At the end of a loader's boom, a hanger carrying a log grapple swings on a 25 mm pin, and this part is the bearing housing for that pin. It takes two bronze bushes, 28 mm outside and 30 mm long, one at each end, and is welded across the ends of two 4.76 mm boom walls 72 mm apart; the hanger's cheeks are 96 mm apart inside, and its bridge sweeps past 36 mm from the pin's axis. The pin brings 7.6 kN, the joint is greased by hand in the mud through an M6 nipple that stands 9.5 mm above its seat, and we build 300 a year.

The cheeks set the length: 94 mm leaves 1 mm of play each side. The outside is 56 mm, which clears the sweeping bridge by 8 mm and leaves a 14 mm wall, stiff enough to weld to thin boom plates. Bush pressure is low, 7,600 / (25 × 60) = 5 MPa.

It is turned from S355 bar, which welds readily to the boom. The 28 mm bore is finished after welding, as the heat would pull a finished bore out of round.

Grease goes in at the middle, into the 34 mm gap between the bushes, and works outward through both. A nipple on the plain surface would stand 37.5 mm from the axis and hit the bridge. A flat-bottomed well, 13 mm wide and 4 mm deep, brings it down to 33.5 mm, so the bridge passes 2.5 mm over it. Below the well 10 mm of wall remains for the thread.

The model, in FreeCAD:

```python
"""Nose tube."""

import FreeCAD as App
import Part
from FreeCAD import Vector

LEAD_IN = 0.8
TAP_DRILL = {6: 5}
NIPPLE_D, NIPPLE_STUD = 6, 5  # DIN 71412 nipples
BOOM_W = 94
NOSE_TUBE = (56, 28, BOOM_W)  # rings are (outside, bore, length)
NOSE_WELL = (13, 4)  # sinks the nipple, so that the hanger passes 2.5 over it


def land(d, z0, z1, edge=LEAD_IN):
    """A diameter with both edges broken; a negative edge for a bore."""
    return [(d - 2 * edge, z0), (d, z0 + abs(edge)), (d, z1 - abs(edge)), (d - 2 * edge, z1)]


def turned(outside, inside):
    """A body about z."""
    points = [Vector(d / 2, 0, z) for d, z in [*inside, *reversed(outside)]]
    profile = Part.Face(Part.makePolygon(points + points[:1]))
    return profile.revolve(Vector(0, 0, 0), Vector(0, 0, 1), 360)


def ring(outside, bore, length, edge=LEAD_IN):
    return turned(land(outside, 0, length, edge), land(bore, 0, length, -edge))


def hole(at, along, d, depth):
    return Part.makeCylinder(d / 2, depth, Vector(*at), Vector(*along))


def nipple_hole(outside, bore, length):
    """A grease nipple's seat on the +y side of a ring."""
    wall = (outside - bore) / 2
    at, along = (0, outside / 2, length / 2), (0, -1, 0)
    return [hole(at, along, TAP_DRILL[NIPPLE_D], wall + 3), hole(at, along, NIPPLE_D, NIPPLE_STUD + 2)]


NOSE_FLOOR = (NOSE_TUBE[0] - 2 * NOSE_WELL[1], *NOSE_TUBE[1:])
body = ring(*NOSE_TUBE)
holes = [hole((0, NOSE_TUBE[0] / 2, BOOM_W / 2), (0, -1, 0), *NOSE_WELL), *nipple_hole(*NOSE_FLOOR)]

for h in holes:
    body = body.cut(h)

result = body.removeSplitter()
Part.show(result)
```
